- Backbone of a model servo: motor and electronics below, gears above. Dusty; must shed heat. 3,000 a year.
- Datum: middle of the servo's underside, x toward the lead, z up.
- Covers, 34 x 15, meet it at z 1.6 and 16.6; M1.6 screws at x ±15.2, y ±6. The upper cover's room is a round-ended slot, 31.6 x 13.4.
- Motor: 12 across, x -7.5, face z 15, screws y ±4.25; its 3.2 pinion ends at z 18.2.
- Pin bush: 2.5 across, x -0.75, seat z 16.5, under an 11.4 wheel.
- Rear pin: 1.5, x -7.95, inside a gear's 5.8 hollow, below z 20.9.
- Output bearing: 4 bore, x 7.85, z 19.8 to 21.8, 92 N.
- Stop lug: radius 3.9 to 5.5, z 18.2 to 20; halt its flat flanks at x 8.65, 86 N.
- Sensor: 9 across, under the output, face z 14.4; a 3 x 1.5 bush and a 2 mm shaft rise from it; M1.6 screws 6 to each side of the axis, on a line turned 25 degrees from x toward y.
- Board top: z 4.2.
- Grommet neck: 4.8 x 2.5, squeezed to 2.2 between case and lower cover, z 2.4.

Parts load from both sides, so a deck divides the case. I mill it from 6061-T6, which conducts heat and anodises: sides and bays from below, then all deck seats in one holding, because they set the gear centres.

The deck stands 0.6 proud of the upper seam and fits the cover's slot with 0.03 a side. A well, 11.8 across, clears the first wheel. It cuts into a 5.4 hood, so the motor pinion inside can reach that wheel, and the hood's solid top holds the rear pin.

The bearing sits on a hollow post that lets the sensor's shaft through. A 3.4 thick block joins the post's foot and runs across the deck. The lug lands flat on it: 86 N on 2.1 mm2 is 41 MPa.

Five outside grooves, 1 wide and 0.4 deep, add cooling area. They cut through the screw corners, so the threads sit in the 3 mm bands above and below.

The part in FreeCAD (millimetres):

```python
"""Middle case."""

import math
import FreeCAD as App
import Part
from FreeCAD import Vector

case_l = 34
case_w = 15
end_bow, corner_r = 40, 1
cover_h, middle_h = 1.6, 15
seam_z = cover_h + middle_h
shaft_x = 7.85
fin_count, fin_pitch = 5, 2
groove_w, groove_depth = 1, 0.4
groove_corner, groove_blend = 20.1, 1  # the floor cuts each corner along x + y = groove_corner
groove_zs = [cover_h + middle_h / 2 - groove_w / 2 + fin_pitch * (k - (fin_count - 1) / 2) for k in range(fin_count)]
screw_d = 1.6
screw_clear_d = 1.7
screw_x, screw_y = 15.2, 6
case_screws = [(a * screw_x, b * screw_y) for a, b in ((1, 1), (-1, 1), (-1, -1), (1, -1))]
fine, coarse = 0.3, 0.4
# Module and teeth of each gear
motor_pinion, first_wheel = (fine, 8), (fine, 37)
second_pinion, third_wheel = (fine, 12), (fine, 36)
third_pinion, output_wheel = (coarse, 11), (coarse, 32)


def pitch_d(gear):
    module, teeth = gear
    return module * teeth


centre_x = shaft_x - (pitch_d(third_pinion) + pitch_d(output_wheel)) / 2
rear_x = centre_x - (pitch_d(second_pinion) + pitch_d(third_wheel)) / 2
motor_x = centre_x - (pitch_d(motor_pinion) + pitch_d(first_wheel)) / 2
end_play, gear_gap, lead_in, seat_lead_in = 0.05, 0.2, 0.15, 0.3
deck_z = 17.2
well_z = 16.5
second_z = 18.2
second_wheel_h = 4.4
second_stub_l = 1.7
second_pinion_z = second_z + second_wheel_h - second_stub_l
pin_bore = 1.5
bush_d = 2.5
lower_bush_depth = 1.2
stop_face, stop_back, stop_hub_r, stop_blend, stop_z = 0.8, 2.6, 2.5, 2.1, 19.5  # face and back from the shaft's axis
lower_bearing_bore, lower_bearing_width = 4, 2
lower_bearing_z = 19.8
post_top_z = lower_bearing_z + lower_bearing_width
ring_slip = 0.004
anodise_growth = 0.008  # on a diameter; the aluminium seats are cut with room for it
post_seat_d = lower_bearing_bore - ring_slip - anodise_growth
gearbox_l, gearbox_w = 31.6, 13.4
spigot_play = 0.03
bay_l, bay_w, bay_corner, bay_r = 31.4, 12.6, 19, 2.1
ledge_z, ledge_corner = 4.2, 18.2
ring_wall, horn_gap, motor_play, motor_lead_in = 0.8, 10.4, 0.03, 0.25
bay_roof_z, pot_seat_z, pot_bar_w = 15.6, 14.4, 4.4
well_d = 11.8
hood_d, hood_room_d, hood_room_z = 5.4, 3.6, 18.5
hood_z, rear_pin_z = second_pinion_z - end_play, 19
post_d, post_hole_d = 4.7, 2.4
head_pocket_d, head_pocket_depth = 3, 1
motor_d = 12
motor_z = 15
motor_seat_d = motor_d + motor_play
motor_screw_y = 4.25
pot_screw_r = 6
pot_turn = 25
pot_bush_d, pot_bush_h = 3, 1.5
pot_screws = [(shaft_x + s * pot_screw_r * math.cos(math.radians(pot_turn)), s * pot_screw_r * math.sin(math.radians(pot_turn))) for s in (1, -1)]
lead_z = 2.4
notch_w = 4.8
notch_h = 2.2
notch_z = lead_z - notch_h / 2


def cylinder(d, z0, z1, x, y=0):
    """Upright, with its seam on the -x side."""
    shape = Part.makeCylinder(d / 2, z1 - z0, Vector(x, y, z0))
    return shape.rotated(Vector(x, y, 0), Vector(0, 0, 1), 180)


def prism(points, z0, z1):
    corners = [Vector(x, y, z0) for x, y in points]
    return Part.Face(Part.makePolygon(corners + corners[:1])).extrude(Vector(0, 0, z1 - z0))


def upright_edges(shape):
    return [e for e in shape.Edges if e.BoundBox.ZLength > 0.1]


def plan(z0, z1, length=case_l, width=case_w, bow=end_bow):
    """Straight sides between two bowed ends."""
    y = width / 2
    x = length / 2 - bow + math.sqrt(bow ** 2 - y ** 2)
    a, b, c, d = Vector(x, -y, z0), Vector(x, y, z0), Vector(-x, y, z0), Vector(-x, -y, z0)
    wire = Part.Wire([
        Part.Arc(a, Vector(length / 2, 0, z0), b).toShape(),
        Part.LineSegment(b, c).toShape(),
        Part.Arc(c, Vector(-length / 2, 0, z0), d).toShape(),
        Part.LineSegment(d, a).toShape(),
    ])
    return Part.Face(wire).extrude(Vector(0, 0, z1 - z0))


def groove_floor():
    inner = plan(0, groove_w, case_l - 2 * groove_depth, case_w - 2 * groove_depth, end_bow - groove_depth)
    c = groove_corner
    floor = inner.common(prism([(c, 0), (0, c), (-c, 0), (0, -c)], -1, groove_w + 1))
    return floor.makeFillet(groove_blend, [e for e in upright_edges(floor) if abs(e.CenterOfMass.y) > 1])


def stop_block():
    """Across the deck from wall to wall of the gear room, round the foot of the post."""
    width = gearbox_w - 2 * spigot_play
    block = Part.makeBox(stop_face + stop_back, width, stop_z - deck_z, Vector(shaft_x - stop_back, -width / 2, deck_z))
    block = block.fuse(cylinder(2 * stop_hub_r, deck_z, stop_z, shaft_x)).removeSplitter()
    block = block.makeFillet(stop_blend, [e for e in upright_edges(block) if 0.1 < abs(e.CenterOfMass.y) < stop_hub_r])
    ends = [e for e in block.Edges if e.CenterOfMass.z > stop_z - 0.01 and abs(e.CenterOfMass.y) > width / 2 - 0.01]
    return block.makeChamfer(seat_lead_in, ends)


def main_bay(z, corner=bay_corner, width=bay_w):
    """The middle case's opening; its corners are cut back to leave metal for the screws."""
    x, y = bay_l / 2, width / 2
    bay = prism([
        (x, corner - x), (corner - y, y), (y - corner, y), (-x, corner - x),
        (-x, x - corner), (y - corner, -y), (corner - y, -y), (x, x - corner),
    ], cover_h, z)
    return bay.makeFillet(bay_r, upright_edges(bay))


def sensor_bay(z):
    """Above the board; the motor's ring and the two front corners stand out as its ledges."""
    rear = Part.makeBox(case_l, case_w, deck_z, Vector(motor_x - case_l, -case_w / 2, 0))
    ring = cylinder(motor_d + 2 * ring_wall, 0, deck_z, motor_x)
    bay = main_bay(z, corner=ledge_corner).cut(rear).cut(ring)
    return bay.makeFillet(bay_r, [e for e in upright_edges(bay) if e.CenterOfMass.x < centre_x])


def rear_bay(z):
    """Lightens the case behind the motor, and leaves two horns that hold it."""
    front = Part.makeBox(case_l, case_w, deck_z, Vector(motor_x, -case_w / 2, 0))
    return main_bay(z, width=horn_gap).cut(front)


def deck_pockets(z):
    """Thins the deck on both sides of the bar that the potentiometer sits on, clear of the centre pin's seat."""
    bar = Part.makeBox(case_l, pot_bar_w, deck_z, Vector(shaft_x - case_l / 2, -pot_bar_w / 2, 0))
    bar = bar.rotated(Vector(shaft_x, 0, 0), Vector(0, 0, 1), pot_turn)
    pin_seat = cylinder(bush_d + 2 * ring_wall, 0, deck_z, centre_x)
    rest = sensor_bay(z).cut(bar).cut(pin_seat)
    roofs = [f for f in rest.Faces if f.BoundBox.ZMin > z - 0.01]
    return [f.makeOffset2D(-1.6).makeOffset2D(1.6).extrude(Vector(0, 0, cover_h - z)) for f in roofs]


case = plan(cover_h, seam_z)
case = case.makeFillet(corner_r, upright_edges(case))

# Cooling grooves
groove = Part.makeBox(case_l + 2, case_w + 2, groove_w, Vector(-case_l / 2 - 1, -case_w / 2 - 1, 0)).cut(groove_floor())
for z in groove_zs:
    case = case.cut(groove.translated(Vector(0, 0, z)))

# The deck is the top case's spigot; on it the stop block and the hood for the rear pin
spigot_w = gearbox_w - 2 * spigot_play
case = case.fuse(plan(seam_z, deck_z, gearbox_l - 2 * spigot_play, spigot_w, spigot_w / 2))
case = case.fuse(stop_block())
case = case.fuse(cylinder(hood_d, deck_z, hood_z, rear_x)).removeSplitter()
case = case.cut(cylinder(well_d, well_z, hood_z, centre_x))
case = case.cut(cylinder(bush_d, well_z - lower_bush_depth, well_z, centre_x))
case = case.cut(cylinder(pin_bore, rear_pin_z, hood_z, rear_x))
case = case.cut(Part.makeCone(bush_d / 2, bush_d / 2 + lead_in, lead_in, Vector(centre_x, 0, well_z - lead_in)))
case = case.cut(Part.makeCone(pin_bore / 2, pin_bore / 2 + seat_lead_in, seat_lead_in, Vector(rear_x, 0, hood_z - seat_lead_in)))

# Post for the lower bearing
post_seat = cylinder(post_seat_d, stop_z, post_top_z, shaft_x)
post_seat = post_seat.makeChamfer(seat_lead_in, [e for e in post_seat.Edges if e.CenterOfMass.z > post_top_z - 0.01])
post = cylinder(post_d, stop_z, lower_bearing_z, shaft_x).fuse(post_seat)
case = case.fuse(post).removeSplitter()

# Bays for board, sensor and motor
for bay in [main_bay(ledge_z), sensor_bay(pot_seat_z)] + deck_pockets(bay_roof_z) + [rear_bay(motor_z)]:
    case = case.cut(bay).removeSplitter()
case = case.cut(cylinder(motor_seat_d, 0, motor_z, motor_x))
case = case.cut(cylinder(hood_room_d, 0, hood_room_z, motor_x))
case = case.cut(Part.makeCone(motor_seat_d / 2 + motor_lead_in, motor_seat_d / 2, motor_lead_in, Vector(motor_x, 0, ledge_z)))
for y in (motor_screw_y, -motor_screw_y):
    case = case.cut(cylinder(screw_clear_d, motor_z, deck_z, motor_x, y))
    case = case.cut(cylinder(head_pocket_d, deck_z - head_pocket_depth, deck_z, motor_x, y))
case = case.cut(cylinder(pot_bush_d, 0, pot_seat_z + pot_bush_h + gear_gap, shaft_x))
case = case.cut(cylinder(post_hole_d, 0, post_top_z + 1, shaft_x))
for x, y in pot_screws:
    case = case.cut(cylinder(screw_d, 0, post_top_z + 1, x, y))

# Notch for the grommet
case = case.cut(Part.makeBox(3, notch_w, notch_h, Vector(case_l / 2 - 2.5, -notch_w / 2, notch_z)))

# The case screws hold in the two end bands
for z0, z1 in ((cover_h, groove_zs[0] + groove_w / 2), (groove_zs[-1] + groove_w / 2, seam_z)):
    for x, y in case_screws:
        case = case.cut(cylinder(screw_d, z0, z1, x, y))

result = case.removeSplitter()
Part.show(result)
```
